Carries two cable receptacles on top of a servo motor and covers their wiring.

- Datum: front edge of the motor's top pad; x rearward, y from the centre line, z up from the pad.
- The pad is about 70 mm wide and 35.6 mm deep. Ahead of it the motor continues level at z = 0.
- Wires rise through a 33.3 x 15.8 mm window centred at x = 23.
- M3 threads in the pad at (8.5, 0) and (30.5, ±29.5) mm.
- A 1.5 mm soft gasket must be squeezed to 1.15 mm.
- Receptacles face forward: 31 mm square flanges, four M3 screws on a 24.6 mm square, bodies 20.4 mm in diameter. Contacts reach 11 mm behind the flange.
- Mating plugs are 32 mm across.
- Height limit 48.5 mm. It must be earthed to the motor and to both receptacles; IP50.
- 3,000 a year.

A thin box with posts, open below, is a natural die casting: A380, 2.8 mm walls, 4 mm at the front. Only the front face, holes and threads are machined.

The 21 mm receptacle bores are 34.6 mm apart and 18.8 mm above the pad. Plugs of 32 mm then clear each other by 2.6 mm and the motor by 2.8 mm. The top lies 34.7 mm above the pad. Posts behind the front wall give the receptacle screws 6.1 mm of thread, more than the wall alone could.

One long screw passes through the centre post from a counterbore in the top. Two short ones hold a 2 mm foot at the rear corners, where the chamfered body leaves room for their heads.

Lands at those corners and two 3 mm stops near the front stand 1.15 mm below the underside. They set the gasket's squeeze metal to metal. Left bare, the lands and front face also carry the earth.

The model, in build123d:

```python
"""Connector housing.

x and y are the brief's; z = 0 is the housing's underside, 1.15 mm above the pad.
TOP, HOUSING_HALF (the pad) and RECEPTACLE_Z are heights above the axis of the motor's shaft.
"""

import functools
import math
from build123d import *

TOP = 106.2  # axis to the top of the connector housing
STOCK = 0.6
GASKET_GAP = 1.15
LAND = 6.4  # round the screws, as high as the squeezed gasket: they clamp metal on metal
TAP_DRILL = {3: 2.5, 4: 3.3, 5: 4.2, 10: 8.5}
CLEARANCE = {3: 3.4, 4: 4.5, 5: 5.5}
HOUSING_HALF = 71.5
M3_THREAD, M3_DRILL = 6.1, 7
HOOD_BASE = HOUSING_HALF + GASKET_GAP
HOOD_HALF, HOOD_HEIGHT, HOOD_LENGTH = 35, TOP - HOOD_BASE, 34.3
HOOD_CREASE, HOOD_BACK_HALF, HOOD_BACK_HEIGHT, HOOD_RADIUS, HOOD_BACK_RADIUS = 12.3, 19, 24.5, 4.5, 7
HOOD_FOOT, HOOD_FOOT_LENGTH, HOOD_DRAFT = 2, 35.2, 1
HOOD_WALL, HOOD_FRONT_WALL = 2.8, 4
HOOD_SCREW_X, HOOD_SCREW_SEAT, HOOD_COUNTERBORE = 8.5, 28.8, 6.5
HOOD_CORNER_SCREW = (30.5, 29.5)
HOOD_STOP, HOOD_STOPS = 3, [(4.7, 30.3), (4.7, -30.3)]  # with the lands of the corner screws they set the gasket's squeeze
RECEPTACLE_Y, RECEPTACLE_Z, RECEPTACLE_HOLE, RECEPTACLE_DEPTH = 17.3, 90.3, 21, 14
SHELL_SCREWS = 24.6


def tan(angle):
    return math.tan(math.radians(angle))


def outline(corners, plane=Plane.XY):
    """A closed outline through corners (x, y) or (x, y, radius)."""
    with BuildSketch() as sketch:
        with BuildLine():
            Polyline(*[corner[:2] for corner in corners], close=True)
        make_face()
        for x, y, *radius in corners:
            if radius:
                fillet(sketch.vertices().sort_by_distance((x, y, 0))[0], radius[0])
    return plane * sketch.sketch


def half_section(corners):
    """The section of a round body through corners (radius, z)."""
    return outline(corners, Plane.XZ)


def blind_hole(size, thread, drill):
    """A tapped hole from z = 0 down: the thread at its major diameter, then the tap drill and its point."""
    core = TAP_DRILL[size] / 2
    with BuildPart() as hole:
        revolve(half_section([(0, 0), (size / 2, 0), (size / 2, -thread), (core, -thread), (core, -drill), (0, -drill - core * tan(20))]), Axis.Z)
    return hole.part


HOOD_SCREWS = [(HOOD_SCREW_X, 0), HOOD_CORNER_SCREW, (HOOD_CORNER_SCREW[0], -HOOD_CORNER_SCREW[1])]


def hood_body(wall, front, draft, radius, back_radius):
    """The hood less a wall: straight behind its front face, then chamfered in plan and sloping down."""
    half, length, height = HOOD_HALF - wall, HOOD_LENGTH - wall, HOOD_HEIGHT - wall
    crease, back, low = HOOD_CREASE - wall / 3, HOOD_BACK_HALF - wall / 2, HOOD_BACK_HEIGHT - wall * 0.7
    with BuildPart() as body:
        with BuildSketch():
            Polygon((front, -half), (crease, -half), (length, -back), (length, back), (crease, half), (front, half), align=None)
        extrude(amount=height, taper=draft)
        extrude(outline([(crease, height), (length + 1, low), (length + 1, height + 1), (crease, height + 1)], Plane.XZ), amount=HOOD_HALF, both=True, mode=Mode.SUBTRACT)
        fillet([e for e in body.edges() if e.center().X > length - 1 and abs(e.center().Y) > back - 2 and e.center().Z > 1], back_radius)
        top = [f for f in body.faces() if f.normal_at().Z > 0.8]
        fillet([e for f in top for e in f.edges() if abs(e.center().Y) > 1 or e.center().X > length - 2], radius)
    return body.part


def hood_room():
    """Inside the hood, less the posts that take the screws"""
    with BuildPart() as room:
        add(hood_body(HOOD_WALL, HOOD_FRONT_WALL, HOOD_DRAFT + 0.6, 1.5, 2.5))
        with BuildSketch():
            with Locations((HOOD_SCREW_X / 2, 0)):
                RectangleRounded(HOOD_SCREW_X + 10, 15.6, 3)
            with Locations((HOOD_FRONT_WALL, HOOD_HALF - HOOD_WALL), (HOOD_FRONT_WALL, HOOD_WALL - HOOD_HALF)):
                RectangleRounded(9, 10, 1.5)
        extrude(amount=HOOD_HEIGHT, taper=-1.5, mode=Mode.SUBTRACT)
        with Locations((HOOD_SCREW_X, 0)):
            Cone(3.2, 2.4, HOOD_SCREW_SEAT - 3, align=(Align.CENTER, Align.CENTER, Align.MIN))
    return room.part


HOOD_FOOT_CORNERS = [(0, -HOOD_HALF), (HOOD_FOOT_LENGTH, -HOOD_HALF, 2), (HOOD_FOOT_LENGTH, HOOD_HALF, 2), (0, HOOD_HALF)]
HOOD_FACE = Plane(origin=(0, 0, RECEPTACLE_Z - HOOD_BASE), x_dir=(0, 1, 0), z_dir=(-1, 0, 0))
SHELL_SCREW_PLACES = [(side * RECEPTACLE_Y + sx * SHELL_SCREWS / 2, sy * SHELL_SCREWS / 2) for side in (1, -1) for sx in (1, -1) for sy in (1, -1)]


@functools.cache
def hood_casting():
    front = -STOCK - 0.3
    with BuildPart() as casting:
        add(hood_body(0, front, HOOD_DRAFT, HOOD_RADIUS, HOOD_BACK_RADIUS))
        extrude(outline([(x or front, *rest) for x, *rest in HOOD_FOOT_CORNERS]), amount=HOOD_FOOT, taper=HOOD_DRAFT)
        add(hood_room(), mode=Mode.SUBTRACT)
        for places, size in ((HOOD_STOPS, HOOD_STOP), (HOOD_SCREWS[1:], LAND)):
            with Locations(*places):
                Cone(size / 2 - 0.15, size / 2, GASKET_GAP, align=(Align.CENTER, Align.CENTER, Align.MAX))
        with Locations((HOOD_SCREW_X, 0, HOOD_SCREW_SEAT + 0.3)):  # cored lead of the counterbore
            Cone(HOOD_COUNTERBORE / 2 - 0.6, HOOD_COUNTERBORE / 2 - 0.2, HOOD_HEIGHT - HOOD_SCREW_SEAT, align=(Align.CENTER, Align.CENTER, Align.MIN), mode=Mode.SUBTRACT)
    return casting.part


with BuildPart() as hood:
    add(hood_casting())
    split(bisect_by=Plane.YZ)
    with Locations(HOOD_FACE):
        with Locations((RECEPTACLE_Y, 0), (-RECEPTACLE_Y, 0)):
            Hole(RECEPTACLE_HOLE / 2, RECEPTACLE_DEPTH)
        with Locations(*SHELL_SCREW_PLACES):
            add(blind_hole(3, M3_THREAD, M3_DRILL), mode=Mode.SUBTRACT)
    with Locations((HOOD_SCREW_X, 0, HOOD_HEIGHT)):
        CounterBoreHole(CLEARANCE[3] / 2, HOOD_COUNTERBORE / 2, HOOD_HEIGHT - HOOD_SCREW_SEAT)
    with Locations(*HOOD_SCREWS[1:]):
        Hole(CLEARANCE[3] / 2)

result = hood.part
```
